A motor's stator is a ring of twelve separately wound teeth, each a 40 mm stack of sheets; this is one sheet. The ring is 55.1 mm outside, for a shrink fit in a 55 mm housing, and 30 mm in the bore, round a ten-pole rotor of 29.2 mm. Each tooth carries 24 turns of 0.85 mm wire, with 0.25 mm of insulation on its flanks, and neighbouring teeth must lock together when slid along the axis. The field alternates at 250 Hz in normal running and 500 Hz at top speed. We build 20,000 motors a year.

Each sheet covers 30 degrees of the ring: one tooth with its piece of yoke. It is blanked from 0.5 mm M400-50A, thin enough for 250 Hz in normal running, and 80 sheets make the 40 mm. A single tooth also nests in narrow strip, with no wasted disc from the bore.

The tooth is 4 mm wide with parallel flanks. Beside it, half a slot has 28.7 mm² between shoe and yoke for 13.6 mm² of copper, which can be wound neatly because the tooth is still open on both sides. The yoke carries half of the tooth's flux, so it needs 2 mm; it has 2.19 at its thinnest, at the seam.

A round tongue of 1 mm on one seam enters a 1.04 mm groove on the next. It lies at radius 26.45, the middle of the yoke, with about 0.6 mm of steel on either side. A tongue centred on the seam is only a half circle, which stops the teeth from slipping radially but pulls straight out of its groove. So both centres lie 0.3 mm past the seam, out of the tongue's tooth and into the grooved one; the groove's mouth is then 0.85 mm wide and holds the 1 mm tongue. The shoes leave a slot mouth of 2 mm.

CAD program (CadQuery, mm):

```python
"""Stator lamination."""

import math
import cadquery as cq

FRAME = 60
SHEET = 0.5
STATOR_SEAT = 55
SHRINK_FIT = 0.1
STATOR_BORE = 30
SLOTS, TOOTH_W, TOOTH_FROM, TOOTH_TO, SHOE_TIP, SLOT_MOUTH = 12, 4, 16.2, 24.5, 15.6, 2
SLOT_PITCH = 360 / SLOTS
TONGUE_R, TONGUE_D, TONGUE_PLAY = 26.45, 1, 0.04
TONGUE_OUT = 0.3  # from the seam to the centre of tongue and groove, so that the groove's mouth is narrower than the tongue


def polar(radius, angle):
    return radius * math.cos(math.radians(angle)), radius * math.sin(math.radians(angle))


def at_angles(radius, angles):
    return [polar(radius, angle) for angle in angles]


def turned(x, y, angle):
    c, s = polar(1, angle)
    return x * c - y * s, x * s + y * c


def slot_outline():
    """The slot that lies on +x, between two parallel-sided teeth, without its mouth."""
    flank = [turned(u, -TOOTH_W / 2, SLOT_PITCH / 2) for u in (TOOTH_FROM, TOOTH_TO)]
    half = [(SHOE_TIP, SLOT_MOUTH / 2), *flank]
    return [*[(x, -y) for x, y in half], (TOOTH_TO / math.cos(math.radians(SLOT_PITCH / 2)), 0), *half[::-1]]


def slot_punch():
    """A slot with its mouth."""
    mouth = cq.Workplane("XY").center(SHOE_TIP, 0).rect(4, SLOT_MOUTH).extrude(SHEET)
    return cq.Workplane("XY").polyline(slot_outline()).close().extrude(SHEET).union(mouth)


def segment():
    """The tooth on +x with its twelfth of the yoke, which has a tongue on one side and a groove on the other."""
    wedge = (
        cq.Workplane("XY")
        .polyline([(0, 0), *at_angles(FRAME, (-SLOT_PITCH / 2, SLOT_PITCH / 2))])
        .close()
        .extrude(SHEET)
    )
    body = (
        cq.Workplane("XY")
        .circle((STATOR_SEAT + SHRINK_FIT) / 2)
        .circle(STATOR_BORE / 2)
        .extrude(SHEET)
        .intersect(wedge)
    )
    for side in (1, -1):
        body = body.cut(slot_punch().rotate((0, 0, 0), (0, 0, 1), side * SLOT_PITCH / 2))
    tongue = (
        cq.Workplane("XY")
        .moveTo(*turned(TONGUE_R, TONGUE_OUT, SLOT_PITCH / 2))
        .circle(TONGUE_D / 2)
        .extrude(SHEET)
    )
    groove = (
        cq.Workplane("XY")
        .moveTo(*turned(TONGUE_R, TONGUE_OUT, -SLOT_PITCH / 2))
        .circle((TONGUE_D + TONGUE_PLAY) / 2)
        .extrude(SHEET)
    )
    return body.union(tongue).cut(groove)


result = segment()
```
